- Splits one vacuum main into five pad hoses on a glass lifter. Two are used, the second turned half round.
- Datum: the middle of an 80 mm wide square beam, x along it. The block is screwed to the beam's top.
- Room: x from 0 to 120 mm; 120 mm high, including the main's fitting; covers stand 80 mm to each side of the beam's centreline.
- Main: comes straight down at x = 26 mm on the centreline, into a G1/4 fitting with 7 mm of thread.
- Pad hoses: three leave on one side and two on the other, through G1/4 elbows with 8 mm of thread. Each hose axis lies 18 mm from the elbow's seat and turns down past the beam's side; the elbow's collar is 15 mm across.
- Up to 0.9 bar of vacuum, moist air, no other load.
- 200 a year.

One straight gallery with short cross holes does the job, so the block is sawn from 6061 flat bar, then milled and drilled: 104 x 65 x 35 mm.

The width comes from the hoses. Half of 65 mm plus the elbow's 18 mm puts a hose 50.5 mm from the centreline, and the elbow's 15 mm collar clears the beam's side by 3 mm.

The gallery is 11.8 mm, the tapping drill of G1/4, and runs 90 mm in from one end. The same thread closes it with a plug, and the far end stays solid. All ports are G1/4, threaded 10 mm deep, so one tap serves them.

The three outlets are 32 mm apart and the two opposite sit between them. That leaves solid metal beside the outlets for two M5 screws, placed diagonally. The inlet is off-centre, directly under the main.

The model, in CadQuery:

```python
"""Distributor. The origin is the middle of its underside, on the beam's top and 57 mm along x from the beam's middle."""

import math
import cadquery as cq

CLEAR = {3: 3.4, 4: 4.5, 5: 5.5, 6: 6.6, 8: 9, 10: 11}
G14 = 13.16
G14_DRILL = 11.8
GALLERY_D = 8
G14_DEPTH = 10
DISTRIBUTOR = (104, 65, 35)
INLET_X = -31
OUTLETS = {-1: (-32, 0, 32), 1: (-16, 16)}
DISTRIBUTOR_SCREWS = [(16, -22), (-34, 22)]


def revolved(*corners):
    """A round piece from its half section (radius, z)."""
    return cq.Workplane("XZ").polyline(corners).close().revolve(360, (0, 0), (0, 1))


def bore(body, diameter, depth, *planes, point=False):
    """Holes that run from the origins of the planes against their normals; a blind one ends in the drill's point."""
    tip = diameter / 2 / math.tan(math.radians(59)) if point else 0
    drill = revolved((0, 0), (0, -depth - tip), (diameter / 2, -depth), (diameter / 2, 0)).val()
    for plane in planes:
        body = body.cut(cq.Workplane(obj=drill.moved(plane.location)))
    return body


def facing(point, normal):
    return cq.Plane(origin=point, normal=normal)


PORT_DEPTH = 15
DISTRIBUTOR_GALLERY = DISTRIBUTOR[0] - 14

length, width, height = DISTRIBUTOR
outlets = [facing((x, s * width / 2, height / 2), (0, s, 0)) for s, row in OUTLETS.items() for x in row]
inlet, mouth = facing((INLET_X, 0, height), (0, 0, 1)), facing((length / 2, 0, height / 2), (1, 0, 0))

block = cq.Workplane("XY").box(length, width, height, centered=(True, True, False))
block = bore(block, G14_DRILL, DISTRIBUTOR_GALLERY, mouth, point=True)
block = bore(block, G14_DRILL, PORT_DEPTH, *outlets, inlet, point=True)
block = bore(block, GALLERY_D, width / 2, *outlets, point=True)
block = bore(block, G14, G14_DEPTH, *outlets, inlet, mouth)
block = (
    block.faces(">Z")
    .workplane(origin=(0, 0, height))
    .pushPoints(DISTRIBUTOR_SCREWS)
    .hole(CLEAR[5])
)

result = block
```
